- This plate backs one ultrafiltration membrane, closes a window in a PC sample chamber and leads filtrate down into the tube. One million are needed a year.
- Datum: the tube's axis and tip. The chamber wall is 1.4 mm thick and leans out 4 degrees; its inner face is 2.0 mm from the axis at 53.7 mm height.
- Active field: 15.4 x 22.2 mm, lower corners cut at 45 degrees to a 2 mm foot at 53.7 mm. Corners round to 1.5 mm. No filtrate may drain from below it.
- The window reaches 1.3 mm beyond the field. The membrane is 0.2 mm thick, reaches 1 mm beyond, and lies flush with the inner face.
- Room: tube bore of 12.16 mm radius at 45 mm height, widening 0.5 degrees; a shoulder above at 80.3 mm; nothing below 44 mm.
- Pressure: 1.4 MPa outward, from spinning the tube in a centrifuge. Water, buffers, 70% ethanol, 0 to 40 °C.

Pressure tries to push the plate off the chamber, so the joint comes first. The plate is injection moulded in PC like the chamber, and welded ultrasonically all round. A 1.6 mm land with two ridges starts the melt, with flash traps on both sides. About 570 N on 80 x 1.6 mm is 4.5 MPa.

A pad fits the window with 0.1 mm of play and locates the plate before the weld starts. A 0.1 mm bead on it seals the membrane's border.

Grooves 0.6 mm wide and 0.4 mm deep leave lands that support the membrane. Seven 1 mm holes drain them, all within the field.

Behind the wall, two ribs and a round skirt form three ways down. The ribs cut the span to 5.6 mm, which keeps bending near 4.5 MPa. The sides are cut back to leave ledges for the welding horn, and two ports let it reach the seam's top and foot.

The model, in CadQuery:

```python
"""Filter plate."""

from math import cos, radians, sin, tan
import cadquery as cq

LENGTH = 118.8
DRAFT = 0.5
SLOPE = tan(radians(DRAFT))
INSIDE_ROUND = 0.4
LEAD_H = 0.5
ROOF = 1.4
ROOF_Z = LENGTH - ROOF
LINER_T = 1
LINER_SQUEEZE = 0.3
TOP_Z = ROOF_Z - LINER_T + LINER_SQUEEZE
FLANGE_H = 4
BORE_D = 25.5
RIM_Z = TOP_Z - FLANGE_H
INSERT_H = 71.5
PLAY = 0.2
FOOT_Z = TOP_Z - INSERT_H
LEAN, FOOT_GAP, V_WALL = 4, 2.8, 1.4
DEAD_STOP_Z = 53.7  # the drains end here: 0.3 mL stays in a swinging bucket, 0.15 mL at 35 degrees
FIELD_W, FIELD_H, FIELD_FOOT, FIELD_CORNER = 15.4, 22.2, 2, 1.5  # 2.96 cm2 active
MEMBRANE_T = 0.2
BEAD_W = 0.8
BEAD_H = 0.1
PAD_OUT, WINDOW_OUT = 1.2, 1.3  # from the field; the plate's pad locates it in the window
GROOVES, GROOVE_W, GROOVE_DEPTH, GROOVE_PITCH = 11, 0.6, 0.4, 1.2
DRAIN_D, DRAIN_PITCH, DRAIN_ROWS, ROW_PITCH = 1, 6, 3, 7.5
LAND_W, TRAP = 1.6, 0.3  # the land stands proud, with a flash trap on either side
DIRECTOR_H = 0.35  # two ridges, which the weld melts over the whole land
LAND_OUT = WINDOW_OUT + TRAP + LAND_W / 2
PLATE_TOP_Z = 79.5
PLATE_WALL = 1.1
PLATE_BACK = V_WALL + TRAP + PLATE_WALL
RIB_T, RIB_PITCH = 1, 6.6  # carry the wall against the pressure of the spin
FACET_Y = 9.5  # set in to leave the welding horn a ledge over each side of the seam
PORT_W, PORT_H = 4, 2.5  # the horn reaches the seam's top and foot through these


def bore_r(z):
    return BORE_D / 2 - (RIM_Z - LEAD_H - z) * SLOPE


def insert_r(z):
    return bore_r(z) - PLAY


def wall_x(z):
    """From the tube's axis to the inner face of the chamber wall."""
    return FOOT_GAP / 2 + (z - FOOT_Z) * tan(radians(LEAN))


def wall_plane(out=0):
    """The inside of the right wall at the dead stop, moved out along X: x across, y upward, z into the wall."""
    return cq.Plane(
        origin=(wall_x(DEAD_STOP_Z) + out, 0, DEAD_STOP_Z),
        xDir=(0, 1, 0),
        normal=(cos(radians(LEAN)), 0, -sin(radians(LEAN))),
    )


def beyond(plane):
    """All that lies on the outer side of a wall plane."""
    return cq.Workplane(plane).rect(LENGTH, LENGTH).extrude(BORE_D)


def along_x(outlines, length):
    """Outlines on a leaning plane, extruded level along X."""
    return cq.Workplane().newObject(
        [cq.Solid.extrudeLinear(wire, [], cq.Vector(length, 0, 0)) for wire in outlines.vals()]
    )


def field(plane, out=0):
    """The outline of a membrane's active field, moved outward all round."""
    knee = (FIELD_W - FIELD_FOOT) / 2
    right = [(FIELD_FOOT / 2, 0), (FIELD_W / 2, knee), (FIELD_W / 2, FIELD_H)]
    left = [(-x, y) for x, y in reversed(right)]
    outline = cq.Wire.makePolygon([cq.Vector(x, y, 0) for x, y in right + left], close=True)
    outline = outline.fillet2D(FIELD_CORNER, outline.Vertices())
    if out:
        outline = outline.offset2D(out)[0]
    return cq.Workplane(plane).newObject([outline.moved(plane.location)])


def skirt_cells():
    """The filtrate's three ways down behind the plate's wall, between its ribs."""
    height = PLATE_TOP_Z - FOOT_Z
    outline = (
        cq.Sketch()
        .circle(insert_r(FOOT_Z) - PLATE_WALL)
        .rect(BORE_D, 2 * (FACET_Y - PLATE_WALL), mode="i")
        .push([(0, -RIB_PITCH / 2), (0, RIB_PITCH / 2)])
        .rect(BORE_D, RIB_T, mode="s")
        .reset()
        .clean()
    )
    return (
        cq.Workplane("XY", origin=(0, 0, FOOT_Z))
        .placeSketch(outline)
        .extrude(height, taper=DRAFT)
        .intersect(beyond(wall_plane(PLATE_BACK)))
        .edges()
        .filter(lambda edge: edge.Length() > height and abs(edge.Center().y) < RIB_PITCH)
        .fillet(INSIDE_ROUND)
    )


def drainage():
    """Grooves under the membrane, the gutter and cross channels that gather them, and the drain holes."""
    rows = [DRAIN_D / 2 + row * ROW_PITCH for row in range(DRAIN_ROWS)]
    floor = wall_plane(MEMBRANE_T)
    grooves = cq.Workplane(floor).rarray(GROOVE_PITCH, 1, GROOVES, 1).rect(GROOVE_W, 2 * FIELD_H)
    lands = along_x(field(floor, -GROOVE_W), GROOVE_DEPTH).cut(along_x(grooves, GROOVE_DEPTH))
    channels = cq.Workplane(floor).pushPoints([(0, y) for y in rows[1:]]).rect(FIELD_W - GROOVE_W, GROOVE_W)
    drains = (
        cq.Workplane(floor)
        .pushPoints([(0, rows[0])] + [(side * DRAIN_PITCH, y) for y in rows[1:] for side in (-1, 0, 1)])
        .circle(DRAIN_D / 2)
    )
    return (
        along_x(field(floor), GROOVE_DEPTH)
        .cut(lands)
        .union(along_x(channels, GROOVE_DEPTH))
        .union(along_x(drains, PLATE_BACK - MEMBRANE_T))
    )


def weld_land():
    """The land round the pad, with the 90 degree ridges that start the ultrasonic weld."""
    seat = wall_plane(V_WALL)
    start = seat.toWorldCoords((FIELD_W / 2 + LAND_OUT, FIELD_H / 2, 0))
    root = (LAND_W + TRAP / 2) / 2
    crest = root - 2 * TRAP * tan(radians(2 * LEAN))
    ridge = LAND_W / 4
    right = [
        (root, -2 * TRAP),
        (crest, 0),
        (ridge + DIRECTOR_H, 0),
        (ridge, DIRECTOR_H),
        (ridge - DIRECTOR_H, 0),
    ]
    left = [(-x, y) for x, y in reversed(right)]
    return (
        cq.Workplane(cq.Plane(origin=start, xDir=seat.xDir, normal=seat.yDir))
        .polyline(right + left)
        .close()
        .sweep(field(seat, LAND_OUT), transition="transformed")
    )


back = wall_plane(PLATE_BACK)
face = wall_plane(MEMBRANE_T)

plate = cq.Workplane(
    obj=cq.Solid.makeCone(
        insert_r(FOOT_Z), insert_r(PLATE_TOP_Z), PLATE_TOP_Z - FOOT_Z, cq.Vector(0, 0, FOOT_Z)
    )
).intersect(beyond(wall_plane(V_WALL + TRAP)))

# the horn's ledges
ledges = (
    cq.Workplane(back)
    .rarray(2 * FACET_Y + BORE_D, 1, 2, 1)
    .rect(BORE_D, LENGTH)
    .extrude(BORE_D / 2, taper=-DRAFT)
)
plate = plate.cut(ledges)

# and its ports
ports = (
    cq.Workplane(back)
    .pushPoints([(0, -LAND_OUT), (0, FIELD_H + LAND_OUT + PORT_H / 4)])
    .rect(PORT_W - 2 * INSIDE_ROUND, PORT_H - 2 * INSIDE_ROUND)
    .offset2D(INSIDE_ROUND)
)
plate = plate.cut(along_x(ports, BORE_D / 2))

# pad
plate = plate.union(along_x(field(face, PAD_OUT), V_WALL + TRAP - MEMBRANE_T))

# sealing bead
bead = along_x(field(face, BEAD_W), -BEAD_H).cut(along_x(field(face), -BEAD_H))
plate = plate.union(bead)

plate = plate.union(weld_land())
plate = plate.cut(skirt_cells()).cut(drainage())

result = plate
```
